Design the piece that fills the space between a battery's lid and its two electrode rolls. It keeps live parts off the metal, holds the rolls down and lets gas reach the vent. Heights run down from the lid's underside, y along the cell from its centre.

The can is 69.7 x 172 mm inside. The rolls' tops are at 10.8 mm. Posts stand at y = ±61.5; each has a 28 mm flange whose top must stop at 1.5 mm, to limit a seal that spreads to 23 mm across. A pull can load one flange's edge with 40 N per mm. Under each flange lies a connector, 60 mm wide, from 15 mm outboard to 46.5 mm inboard of the post, its underside at 6 mm; its foil tabs are joined with the rolls laid open sideways.

The lid has 4 mm keys, 0.7 proud, at ±10.8 mm in x and y round each post, and a 9 mm boss, 0.7 proud, at y = 30. The vent opening is 26 x 15 mm, central. Electrolyte is everywhere. Yearly need: 2,000,000.

PP resists the electrolyte and moulds cheaply. The plate is 1.5 mm thick, which is the seal's stop, with 24.2 mm holes for the seals. The flange bears on a ring 1.9 mm wide: 40 / 1.9 = 21 MPa. That nears PP's limit, worst at the key pockets; to be tested.

Three hollow pads reach down to 10.3 mm and stop 0.5 mm above the rolls. Hollows keep the walls even. Between the pads, two bays hold the connectors with 0.3 mm at each end; their side skirts stop 6.5 mm down, so the tabs can pass beneath.

The middle pad is the gas grille: nine slots, 3.4 mm wide, cut through its floor and both side walls, so that a risen roll can't close it. Ribs 5 mm high back the bars. Outer walls have 1 degree of draft. The wells lean 3.5 degrees, because the mould shuts against itself through the slots. The end pads have 3 mm drains.

CAD program (CadQuery, mm):

```python
"""Lid insulator."""

import cadquery as cq

HEIGHT = 204.5
POST_PITCH = 123
POST_Y = POST_PITCH / 2
FILM = 0.1
PATCH_T = 0.3
FLOOR = 1
LID_T = 3.5  # 120 MPa at the hole's edge with 1000 N on a post
PLAY = 0.1  # a side, round moulded pieces
PEG_D = 4
PEG_H = 0.7
PEG_AT = 10.8
FILL_Y = 30
SEAT_D = 9
SEAL_ROOM = 24.2
INS_W, INS_L, INS_R, INS_T = 67.5, 170, 2.5, 1.5
SKIRT_H, DRAFT, ROOT_R = 5, 1, 0.4
SHUT_OFF = 3.5  # lean of the pads' inner walls, where the mould shuts through the grille
ROLL_PLAY, BAY_PLAY, DRAIN_D = 0.5, 0.3, 3  # over the rolls; at each end of a connector; in the end pads
GRILLE_W, GRILLE_PITCH, GRILLE_COUNT, RIB_T, RIB_H = 3.4, 7, 9, 1.1, 5
SEPARATOR_T = 0.016
ROLL_H = 188
SPACER_T = 0.5
LINK_OUT = 15
LINK_IN = 46.5
CAN_FOOT = 2 * FILM
LID_TOP = HEIGHT - PATCH_T - FILM
LID_UNDER = LID_TOP - LID_T
SPACER_TOP = CAN_FOOT + FLOOR + SPACER_T
ROLL_MID = SPACER_TOP + FILM + SEPARATOR_T + ROLL_H / 2
ROLL_TOP = ROLL_MID + ROLL_H / 2
INS_H = LID_UNDER - ROLL_TOP - ROLL_PLAY
POSTS = [(0, POST_Y), (0, -POST_Y)]
PEGS = [(side * PEG_AT, y + end * PEG_AT) for _, y in POSTS for side in (1, -1) for end in (1, -1)]
BAY_IN, BAY_OUT = POST_Y - LINK_IN - BAY_PLAY, POST_Y + LINK_OUT + BAY_PLAY
BAY_Y = (BAY_IN + BAY_OUT) / 2
END_Y = (INS_L / 2 + BAY_OUT) / 2


def rounded_rect(width, length, radius, *centres):
    """Rectangles with rounded corners, one at each centre."""
    return cq.Sketch().push(list(centres)).rect(width, length).reset().vertices().fillet(radius)


def pad_wells():
    """The hollows of the insulator's pads; a rib backs each bar of the grille."""
    middle = rounded_rect(INS_W - 2 * INS_T, 2 * (BAY_IN - INS_T), INS_R - INS_T, (0, 0))
    ends = rounded_rect(
        INS_W - 2 * INS_T, INS_L / 2 - BAY_OUT - 2 * INS_T, INS_R - INS_T, (0, END_Y), (0, -END_Y)
    )
    ribs = (
        cq.Workplane("XY")
        .workplane(offset=INS_T - INS_H)
        .rarray(GRILLE_PITCH, 1, GRILLE_COUNT - 1, 1)
        .rect(RIB_T, 2 * BAY_IN)
        .extrude(RIB_H, taper=DRAFT)
    )
    return (
        cq.Workplane("XY")
        .placeSketch(middle)
        .extrude(INS_T - INS_H, taper=SHUT_OFF)
        .union(cq.Workplane("XY").placeSketch(ends).extrude(INS_T - INS_H, taper=SHUT_OFF))
        .cut(ribs)
    )


insulator = (
    cq.Workplane("XY")
    .placeSketch(rounded_rect(INS_W, INS_L, INS_R, (0, 0)))
    .extrude(-INS_H, taper=DRAFT)
)
# Between the pads, a bay with a skirt keys each connector
for z, width, short in ((INS_T, INS_W - 2 * INS_T, 0), (INS_T + SKIRT_H, 2 * INS_W, 2 * INS_T)):
    bays = rounded_rect(width, BAY_OUT - BAY_IN - short, ROOT_R, (0, BAY_Y), (0, -BAY_Y))
    insulator = insulator.cut(
        cq.Workplane("XY").workplane(offset=-z).placeSketch(bays).extrude(-INS_H, taper=-DRAFT)
    )
insulator = insulator.edges("<Z").fillet(ROOT_R).cut(pad_wells())

underside = cq.Workplane("XY").workplane(offset=-INS_H)
grille = (
    underside.rarray(GRILLE_PITCH, 1, GRILLE_COUNT, 1)
    .rect(GRILLE_W, 2 * (BAY_IN + INS_T))
    .extrude(INS_H - INS_T, taper=DRAFT)
)
drains = (
    underside.pushPoints([(0, END_Y), (0, -END_Y)])
    .circle(DRAIN_D / 2)
    .extrude(INS_H - INS_T, taper=DRAFT)
)
insulator = insulator.cut(grille).cut(drains)

result = (
    cq.Workplane("XY")
    .newObject([insulator.val()])
    .pushPoints(POSTS)
    .hole(SEAL_ROOM)
    .pushPoints([(0, FILL_Y)])
    .hole(SEAT_D + 2 * BAY_PLAY)
    .pushPoints(PEGS)
    .hole(PEG_D + 2 * BAY_PLAY, PEG_H + PLAY)
)
```
